In a hand plane, the cutter support slides along the body when a screw in the body is turned. This part links the two.

Measure along the flat seat on the back of the support, from a tapped hole for a 5.56 mm screw with a 9 mm head:
- A shoulder crosses the seat 6.1 mm above the hole.
- The seat ends 9.1 mm below the hole.
- The adjusting screw's axis is square to the seat, 15 mm below the hole. Its neck is 5 mm across and 2.7 mm long, between collars 10 mm across.
- The support slides 1 mm each way at 20° to the screw's axis, and is lowered onto the neck from above.

Worst load: 160 N along the screw, pressing the part toward the seat. 8,000 needed yearly.

A flat plate with a fork does the job, and it can be stamped complete from C45 strip and blackened.

The support slides at 20° to the screw, so the neck shifts 1 × sin 20° = 0.34 mm along the plate each way. A round hole would bind. The fork is 5.5 mm wide, ends 1 mm above the neck, and flares at its mouth so that it finds the neck during assembly.

Thickness is 2.5 mm, which leaves 0.2 mm of play in the 2.7 mm groove. The load acts 5.9 mm below the end of the seat. There the plate is 14 mm wide: 160 × 5.9 / (14 × 2.5²/6) = 65 MPa.

The plate is 25 mm long. Its top edge lies 0.1 mm under the shoulder, so a single screw holds it and it cannot turn.

The part in OpenSCAD (millimetres):

```openscad
// Adjusting plate. Its screw hole is the origin, and its fork points to -x.

$fn = 96;

SLOT_W = 6;
PLATE_T = 2.5;
PLATE_W = 14;
PLATE_L = 25;
PLATE_HEAD = 6;
PLATE_SPAN = 15;
FORK_FLARE = 1;
NECK_D = 5;
CORNER_R = 2;

// The corners on the -y side, and their images across x.
function mirrored(half) = concat(
    [for (p = half) [p.x, -p.y]],
    [for (i = [len(half) - 1 : -1 : 0]) half[i]]
);

FORK_MOUTH = mirrored([
    [PLATE_HEAD - PLATE_L - FORK_FLARE, NECK_D / 2 + 1.5 * FORK_FLARE],
    [PLATE_HEAD - PLATE_L + 2 * FORK_FLARE, NECK_D / 2 + 0.25],
    // rounded inner corner
    for (a = [90 : -360 / $fn : 0])
        [1 - PLATE_SPAN, 0.25] + NECK_D / 2 * [cos(a), sin(a)]
]);

module plate() {
    linear_extrude(PLATE_T)
        difference() {
            offset(r = CORNER_R)
                offset(delta = -CORNER_R)
                    translate([PLATE_HEAD - PLATE_L, -PLATE_W / 2])
                        square([PLATE_L, PLATE_W]);
            circle(d = SLOT_W);
            polygon(FORK_MOUTH);
        }
}

plate();
```
